Inside a robot's washing head, a folded sheet cover of about 0.8 kg rests on two supports that stand on a box beam, in spray and under the jolts of a walking machine. From the middle of the beam's flat top, 40 wide, the cover's inner face has to be met at 44.5 behind and 41 up, where the cover faces up and leans 22° to the rear, and at 76 in front and 31 up, where it leans 8° to the front; an M3 screw comes in square to the face at each. M4 screws rise through the beam 10 before and 10 behind its middle, and 200 supports are needed a year.

All four screws lie in one upright plane, so the support can be a flat plate: 6061, 8 thick, cut by laser. At 8 mm the plate's edge takes the screws directly. An M4 thread keeps 2 mm of metal on either side and an M3 thread 2.5, so no brackets or nuts are needed.

The foot spans the beam's full 40 mm and is tapped for two M4 screws, 9.5 deep. From it one arm rises to the rear and a longer one reaches forward. Each ends in a straight edge 14 long, cut at the cover's own angle, 22° and 8°, so the sheet lies flat when its M3 screw is tightened. Those threads are 8 deep and square to the edge.

Between the arms the plate drops to 16 above the beam, which saves weight where nothing is carried.

CAD program (CadQuery, mm):

```python
"""Hood rib: the support for the cover, here called the hood.

Y runs to the rear and Z up. The middle of the beam's top lies at Y -445, Z 122, and the plate's middle at X 0.
"""

import cadquery as cq

DOWN = (0, 0, -1)
RIGHT = (1, 0, 0)
PITCH = {3: 0.5, 4: 0.7, 5: 0.8, 6: 1, 8: 1.25, 12: 1.75}  # ISO metric coarse
HOOD = [(-347, 50), (-347, 129), (-363, 149), (-415, 170), (-532, 153), (-547, 116), (-581, 92)]
HOOD_T = 1.2
HOOD_SCREWS = [(2, 40), (3, 107)]
RIB_T = 8
BEAM = (-445, 112)
BEAM_W = 40
BEAM_H = 20
BEAM_SCREWS = (-10, 10)
BEAM_TOP = BEAM[1] + BEAM_H / 2


def plate(points, thickness):
    """A plate through the points, centred on X 0; a third number rounds that corner."""
    body = (
        cq.Workplane("YZ", origin=(-thickness / 2, 0, 0))
        .polyline([p[:2] for p in points])
        .close()
        .extrude(thickness)
    )
    for y, z, r in (p for p in points if len(p) == 3):
        body = body.edges("|X").edges(cq.selectors.NearestToPointSelector((0, y, z))).fillet(r)
    return body


def drill(body, face, points, d, depth):
    return body.cut(face.pushPoints(points).circle(d / 2).extrude(-depth))


def tap(body, face, points, size, depth):
    """A blind thread, with its core hole three pitches deeper."""
    body = drill(body, face, points, size, depth)
    return drill(body, face, points, size - PITCH[size], depth + 3 * PITCH[size])


def hood_facet(k):
    """The plane of a facet's outside: x runs along the section from the rear, y along X."""
    start, end = (cq.Vector(0, *HOOD[i]) for i in (k, k + 1))
    along = (end - start).normalized()
    return cq.Plane(origin=start, xDir=along, normal=along.cross(cq.Vector(*RIGHT)))


def pad(k, s):
    return hood_facet(k).toWorldCoords((s, 0, -HOOD_T)).toTuple()[1:]


(rear, a), (front, b) = HOOD_SCREWS
rib = plate(
    [
        (BEAM[0] - BEAM_W / 2, BEAM_TOP),
        (BEAM[0] + BEAM_W / 2, BEAM_TOP),
        (-390, 148, 3),
        pad(rear, a - 7),
        pad(rear, a + 7),
        (-432, 138, 12),
        (-466, 138, 12),
        (-508, 146, 4),
        pad(front, b - 7),
        pad(front, b + 7),
        (-526, 136, 4),
    ],
    RIB_T,
)

for k, s in HOOD_SCREWS:
    rib = tap(rib, cq.Workplane(hood_facet(k)).workplane(offset=-HOOD_T), [(s, 0)], 3, 8)

beam_top = cq.Workplane(cq.Plane(origin=(0, BEAM[0], BEAM_TOP), xDir=(0, 1, 0), normal=DOWN))
rib = tap(rib, beam_top, [(k, 0) for k in BEAM_SCREWS], 4, 9.5)

result = rib
```
